- Holds an air filter and shut-off valve on the side of a manipulator's arm.
- Datum: the unit's centre, projected on the arm's wall. The wall is steel, 4.8 mm thick, and can be tapped; behind it is a closed tube.
- The unit is 122 mm wide, 52 mm high and 52 mm deep, with its back 17.8 mm off the wall. Two M5 x 60 screws go through it from the front, seen from there at 48 mm right and 16 mm up, and at 48 mm left and 16 mm down.
- Free flat wall: 97 mm to the nearer side, 39 mm up, 90 mm down.
- It carries 1.1 kg on a slewing arm, and a hand that turns and padlocks the valve. The valve's knob is on top of the unit, and turns about an upright axis.
- Once the unit is on, nobody can reach behind it.
- 40 a year, dusty rooms.

The unit needs a flat seat 17.8 mm off the wall, with threads that need no hand behind them. A hat section folded from 2.28 mm S235 gives both in one piece: a 130 mm crown for the unit and a foot on each side. At this quantity it is laser-cut and bent, then painted.

Each crown hole is 6.4 mm and takes an M5 clinch nut from behind, so the long screws simply go in from the front. They end about 6 mm behind the crown, well clear of the wall.

The four foot holes, 6 mm for M5 screws into the wall, are 80 mm from the middle, outside the 122 mm unit. Their heads also clear the bends. The bracket is 178 mm wide overall and fits the shorter side of the wall. Its 50 mm height nearly matches the unit and spreads the foot screws 30 mm apart against tipping, by the unit's weight or a hand that leans on the knob. The twist of the valve is taken by the 160 mm between the screws of the two feet.

The model, in CadQuery:

```python
"""Filter bracket."""

import cadquery as cq

COVER_HOLE = 6
LINK = 152.4
PREP_AT = (310, 120, 103)
PREP_DEPTH = 52
PREP_SCREWS = ((-48, 16), (48, -16))
BRACKET_T, BRACKET_CROWN, BRACKET_FOOT, BRACKET_H = 2.28, 130, 24, 50
SIDES = (1, -1)

BRACKET_SCREW_AT = [(a * (BRACKET_CROWN / 2 + BRACKET_FOOT - 9), b * (BRACKET_H / 2 - 10)) for a in SIDES for b in SIDES]


def bracket_outline():
    foot, top = BRACKET_CROWN / 2 + BRACKET_FOOT, PREP_AT[1] - PREP_DEPTH / 2 - LINK / 2
    inner, outer = (BRACKET_CROWN - BRACKET_T) / 2, (BRACKET_CROWN + BRACKET_T) / 2
    right = [(inner, top - BRACKET_T), (inner, 0), (foot, 0), (foot, BRACKET_T), (outer, BRACKET_T), (outer, top)]
    return right + [(-x, y) for x, y in reversed(right)]


def at_bend(edge):
    return abs(edge.Center().x) < BRACKET_CROWN / 2 + BRACKET_FOOT / 2


CLINCH_HOLE = 6.4

bracket = (
    cq.Workplane("XY", origin=(0, 0, -BRACKET_H / 2))
    .polyline(bracket_outline())
    .close()
    .extrude(BRACKET_H)
)

# Inside of the bends, then outside
bracket = bracket.edges("|Z exc (<Y or >Y)").filter(at_bend).fillet(BRACKET_T)
bracket = bracket.edges("|Z and (<Y or >Y)").filter(at_bend).fillet(2 * BRACKET_T)

screw_holes = cq.Workplane("XZ").pushPoints(BRACKET_SCREW_AT).circle(COVER_HOLE / 2).extrude(-2 * BRACKET_T)
clinch_holes = (
    cq.Workplane("XZ", origin=(0, PREP_AT[1] - PREP_DEPTH / 2 - LINK / 2, 0))
    .pushPoints(PREP_SCREWS)
    .circle(CLINCH_HOLE / 2)
    .extrude(2 * BRACKET_T)
)

result = bracket.cut(screw_holes).cut(clinch_holes)
```
